We need an intermediate gear for the brush drive of a cleaning robot. It passes the motor's turning on to the next wheel without changing the overall ratio, and lets the motor sit further from the brush.

It turns on a fixed steel pin, 2 mm thick. On one side, 9.6 mm away, is a brass pinion with 12 teeth, and opposite, 15.9 mm away, an acetal wheel with 33. Both have module 0.6, 20 degree teeth and a profile shift of +0.3. Measured along the pin from the post it rests on, the lid is at 3.45 mm, the pinion fills -0.35 to 3.15 and the wheel 0.45 to 3.25.

The motor runs at about 9,800 rpm. Normal tooth force is 1.4 N, and 8.4 N in a jam. The box is greased and closed. One goes in each of 60,000 robots a year.

The centre distances settle the tooth count: 2 x 9.6 / 0.6 - 12 = 20, and 20 also fits the 33-tooth wheel at 15.9. Those are standard distances, so the neighbours' +0.3 shift has to be balanced by -0.3 here. The teeth are thinned by 0.11 mm for backlash, since nylon swells with moisture.

I mould it from PA6. It runs against brass on one side and acetal on the other, so it never meets its own material, and at 5,900 rpm it is quieter than metal.

The gear is 3 mm wide, which leaves 0.45 mm of end play between post and lid. At the worst end of that play it still overlaps the wheel by 2.55 mm. In a jam the force at a tooth's tip would bend a plain root 0.75 mm thick with a lever of 1.26 mm: 6 x 8.4 x 1.26 / (2.55 x 0.75 x 0.75) = 44 MPa. Moist PA6 yields at about 45 MPa, and the sharp corners of a plain root raise the stress further, so such teeth would be too weak for a jam. Each root therefore flares by 0.38 modules, or 0.23 mm, at each side (`ROOT_FILLET`), and both neighbours' teeth still clear it. The weakest section is 0.87 mm thick with a lever of 0.96 mm, and sees 6 x 8.4 x 0.96 / (2.55 x 0.87 x 0.87) = 25 MPa.

The bore is 2.15 mm, a free fit on the pin. At this width a plain disc is enough, with no web or hub.

CAD program (CadQuery, mm):

```python
"""Roller idler."""

import math
import cadquery as cq

ROLLER_MODULE, ROLLER_SHIFT = 0.6, 0.3
ROLLER_IDLER = 20
BACKLASH, ROOT_FILLET = 0.18, 0.38  # of the module; the flare keeps the roots from yielding in a jam
PIN_BORE = 2.15


def sin(degrees):
    return math.sin(math.radians(degrees))


def cos(degrees):
    return math.cos(math.radians(degrees))


def tan(degrees):
    return math.tan(math.radians(degrees))


def polar(r, degrees):
    return r * cos(degrees), r * sin(degrees)


def teeth(module, count, shift, backlash, fillet):
    """Involute spur teeth of 20 degrees; one tooth points along x. fillet: by so many modules the root flares at each side."""
    pitch_r = module * count / 2
    base, root, tip = pitch_r * cos(20), pitch_r - module * (1.25 - shift), pitch_r + module * (1 + shift)

    def involute(r):
        a = math.acos(min(1, base / r))
        return math.tan(a) - a

    def half(r):
        return math.degrees((math.pi / 2 + 2 * shift * tan(20) - backlash) / count + involute(pitch_r) - involute(r))

    flare = math.degrees(min(fillet * module, base - root) / root)
    middle_r, waist_r = (base + tip) / 2, root + 0.35 * (base - root)
    foot_angle, waist_angle = half(root) + flare, half(root) + 0.35 * flare

    outline = cq.Workplane("XY").moveTo(*polar(root, -foot_angle))
    for k in range(count):
        middle = 360 * k / count
        if k:
            outline = outline.lineTo(*polar(root, middle - foot_angle))
        outline = (
            outline
            .threePointArc(polar(waist_r, middle - waist_angle), polar(base, middle - half(base)))
            .threePointArc(polar(middle_r, middle - half(middle_r)), polar(tip, middle - half(tip)))
            .lineTo(*polar(tip, middle + half(tip)))
            .threePointArc(polar(middle_r, middle + half(middle_r)), polar(base, middle + half(base)))
            .threePointArc(polar(waist_r, middle + waist_angle), polar(root, middle + foot_angle))
        )
    return outline.close()


result = (
    teeth(ROLLER_MODULE, ROLLER_IDLER, -ROLLER_SHIFT, BACKLASH, ROOT_FILLET)
    .extrude(3)
    .faces(">Z")
    .workplane(origin=(0, 0, 0))
    .hole(PIN_BORE)
)
```
